One side of a drone's camera ball hangs from an arm that holds the tilt axis; 60 a year. Datum is that axis, x forward, y up, in mm. The arm's inner face is 35 from the ball's centre, and the ball's cover is hollow to a 69 radius. The arm leaves the cover through a slot in its top, 31 wide about x = 0 and reaching 40.5 out from the ball's centre. Above, a bridge 40 wide offers two M3 taps at (±9, 76.5). The tilt bearing, 27 outside and 4 wide, comes in a rubber ring of 32.9 outside, entered from the inner face. A 4 mm stop pin belongs at (0, −30) and meets the camera with 0.15 N m. Outside sits a 40 mm square board with screws at (±16, ±16). The cover's M3 screws come in at (12, −37), (5, −48) and (−30, 8). Leads cross from inside to outside above the board. At 3 g the arm takes 22 N, possibly along the axis.

The bearing seat, the pin and the threads must stay true to each other, so I mill the arm from 6061 and cut the seat and pin hole from its inner face.

It is 5 mm thick. The seat is 33 mm across and 4 mm deep, and a 29 mm hole beyond it leaves a 1 mm lip that stops the rubber ring. Camera leads can pass through the middle.

A 14 × 26 mm port, 50 mm up, lets the other leads cross. It leaves 16 mm of the 30 mm neck. A sideways 22 N bends the port's upper end with 1.4 N m, or about 21 MPa.

Below the neck the outline widens for the bearing's seat and for the board's and the cover's screws, all tapped M3, and stays inside the hollow ball. At 30 mm radius the stop pin sees 5 N from the motor.

CAD program (CadQuery, mm):

```python
"""Idler yoke."""

import cadquery as cq

CENTRE = [(0, 0)]


def corners(x, y, centre=(0, 0)):
    return [(centre[0] + i * x, centre[1] + j * y) for i, j in ((1, 1), (-1, 1), (-1, -1), (1, -1))]


def pair(x, y=0):
    return [(x, y), (-x, y)]


CLEAR = {2: 2.4, 2.5: 2.9, 3: 3.4, 4: 4.5}
LEAD_IN = 0.4
CHEEK_SCREWS = [(12, -37), (5, -48), (-30, 8)]
YOKE_T = 5
BRIDGE_Z = 73
BRIDGE_T = 7
YOKE_OUTLINE = [(15, 80), (-15, 80), (-15, 38), (-35, 18), (-35, -14), (-2, -53), (12, -53), (33, -18), (33, 18), (15, 38)]
YOKE_SCREWS = pair(9, BRIDGE_Z + BRIDGE_T / 2)
YOKE_PORT = ((0, 50), (14, 26))
STOP_R = 30
STOP_PIN = (4, 12)
STOP_AT = [(0, -STOP_R)]
CONTROLLER_SCREWS = corners(16, 16)
BEARING_D = 27
BEARING_W = 4
IDLER_SEAT = 33


def yoke_arm():
    port = (
        cq.Workplane("XY")
        .center(*YOKE_PORT[0])
        .rect(*YOKE_PORT[1])
        .extrude(YOKE_T)
        .edges("|Z")
        .fillet(5)
    )
    return (
        cq.Workplane("XY")
        .polyline(YOKE_OUTLINE)
        .close()
        .extrude(YOKE_T)
        .edges("|Z")
        .fillet(4)
        .cut(port)
        .pushPoints(YOKE_SCREWS)
        .circle(CLEAR[3] / 2)
        .cutBlind(YOKE_T)
        .pushPoints(CHEEK_SCREWS)
        .circle(3 / 2)
        .cutBlind(YOKE_T)
    )


result = (
    yoke_arm()
    .pushPoints(CENTRE)
    .circle(IDLER_SEAT / 2)
    .cutBlind(BEARING_W)
    .faces("<Z")
    .edges(cq.selectors.RadiusNthSelector(-1))
    .chamfer(LEAD_IN)
    .pushPoints(CENTRE)
    .circle((BEARING_D + 2) / 2)
    .cutBlind(YOKE_T)
    .pushPoints(STOP_AT)
    .circle(STOP_PIN[0] / 2)
    .cutBlind(YOKE_T)
    .pushPoints(CONTROLLER_SCREWS)
    .circle(3 / 2)
    .cutBlind(YOKE_T)
)
```
